A toy quadcopter is switched on by a finger on its roof, through a 1 mm thick cover that lies well above the switch. Taking the top of the switch's 3.5 mm plunger as datum, the switch's body is 1.6 mm lower and the cover's outer skin is about 9.6 mm higher, and its opening is a 9.5 mm hole on the plunger's axis with a 4.5 mm wide slot that runs 8.85 mm from the centre toward the tail. The skin is arched across, to a radius of about 53 mm, and falls toward the nose, from about 10 mm at the slot's end to 9.3 mm at the hole's front edge. The switch needs 1.6 N over 0.25 mm and returns by itself; the button must lie flush, must not fall out when the aircraft is upside down, and is needed 100,000 times a year.

The finger's 1.6 N has to travel almost 10 mm straight down, so a hollow stem joins the button's head to the switch. Its end has a 3.6 mm pocket, 1 mm deep, that fits over the 3.5 mm plunger and keeps the stem on its axis.

The head follows the opening with 0.35 mm all round, which leaves it free over the 0.25 mm stroke. Its tail lies in the slot and stops it from turning. Two ears under the head reach 5.9 mm from the axis, past the hole's 4.75 mm radius, so the cover traps the button without a clip.

The top follows the roof's curve and has a shallow dish, 4.8 mm across, for the finger. It is moulded in ABS, gated at the end of one ear, which the cover hides.

The model, in build123d:

```python
"""Power button. Flush with the cover; its stem sits over the switch's plunger, and two ears trap it under the cover. The plunger's top is at x = 35, y = 0, z = 32, and the aircraft's tail is toward -x."""

import math
from functools import cache
from build123d import *

DRAFT = 0.6
CROWN = [(-78, 34.6, 30), (-65, 37.2, 32.2), (-50, 39.2, 32.4), (-22, 41.4, 32.6), (0, 42.2, 33.4), (22, 42.2, 33.2), (45, 40.8, 31.4), (60, 39, 31.8), (78, 35, 29.4)]  # x, z in the middle, z 30 to the side
BUTTON_X = 35
BUTTON_D = 8.8
BUTTON_TAIL = 8.5
BUTTON_NECK = 3.8
BUTTON_BOTTOM = 39.9
BUTTON_EAR = 5.9
BAY_TOP = 12.3
BOARD_Z = 26
BOARD_THICK = 1
BOARD_TOP = BOARD_Z + BOARD_THICK
SWITCH_HEIGHT = 5
PLUNGER_D = 3.5


def lean(height, angle=DRAFT):
    return abs(height) * math.tan(math.radians(angle))


def post(x, y, d, root, tip, draft=DRAFT):
    """A round boss or core pin, d across at its root."""
    plane = Plane((x, y, root), x_dir=(1, 0, 0), z_dir=(0, 0, tip - root))
    if not draft:
        return Solid.make_cylinder(d / 2, abs(tip - root), plane)
    return Solid.make_cone(d / 2, d / 2 - lean(tip - root, draft), abs(tip - root), plane)


def prism(corners, root, tip, draft=DRAFT):
    """A straight-sided feature with these corners at its root, drafted toward its tip."""
    base = Wire.make_polygon([(x, y, root) for x, y in corners])
    inward = math.copysign(lean(tip - root, draft), draft * sum(a[0] * b[1] - b[0] * a[1] for a, b in zip(corners, corners[1:] + corners[:1])))
    top = []
    for before, here, after in zip(corners[-1:] + corners, corners, corners[1:] + corners[:1]):
        a, b = ((Vector(q) - Vector(p)).normalized().rotate(Axis.Z, 90) for p, q in ((before, here), (here, after)))
        top.append(Vector(*here, tip) + (a + b) * (inward / (1 + a.dot(b))))
    return Solid.make_loft([base, Wire.make_polygon(top)], ruled=True)


def rib(x0, x1, y0, y1, root, tip, draft=DRAFT):
    return prism([(x0, y0), (x1, y0), (x1, y1), (x0, y1)], root, tip, draft)


@cache
def crown(drop):
    """All that lies under the cover's outer skin, dropped so far."""
    rows = []
    for x, middle, side in CROWN:
        left, right = (x, 30, side - drop), (x, -30, side - drop)
        foot = Wire.make_polygon([left, (x, 30, BAY_TOP), (x, -30, BAY_TOP), right], close=False)
        rows.append(Wire([Edge.make_three_point_arc(right, (x, 0, middle - drop), left), *foot.edges()]))
    return Solid.make_loft(rows)


def keyhole(grow, z):
    with BuildSketch(Plane.XY.offset(z)) as outline:
        with Locations((BUTTON_X, 0)):
            Circle(BUTTON_D / 2 + grow)
            RectangleRounded(BUTTON_TAIL + grow, BUTTON_NECK + 2 * grow, 0.5, align=(Align.MAX, Align.CENTER))
    return outline.sketch


plunger = BOARD_TOP + SWITCH_HEIGHT
with BuildPart() as button:
    extrude(keyhole(0, BUTTON_BOTTOM), amount=4)
    add(crown(-0.05), mode=Mode.INTERSECT)
    add(post(BUTTON_X, 0, 4.8, BUTTON_BOTTOM, BUTTON_BOTTOM + 4, 0).cut(crown(0.25)), mode=Mode.SUBTRACT)  # finger dish
    add([post(BUTTON_X, 0, PLUNGER_D + 2.1, BUTTON_BOTTOM, plunger - 1), rib(BUTTON_X - 1.5, BUTTON_X + 1.5, -BUTTON_EAR, BUTTON_EAR, BUTTON_BOTTOM, BUTTON_BOTTOM - 1.2)])
    add([post(BUTTON_X, 0, PLUNGER_D + 0.1, plunger - 1, plunger, 0), post(BUTTON_X, 0, 2.6, plunger, BUTTON_BOTTOM + 0.3)], mode=Mode.SUBTRACT)

result = button.part
```
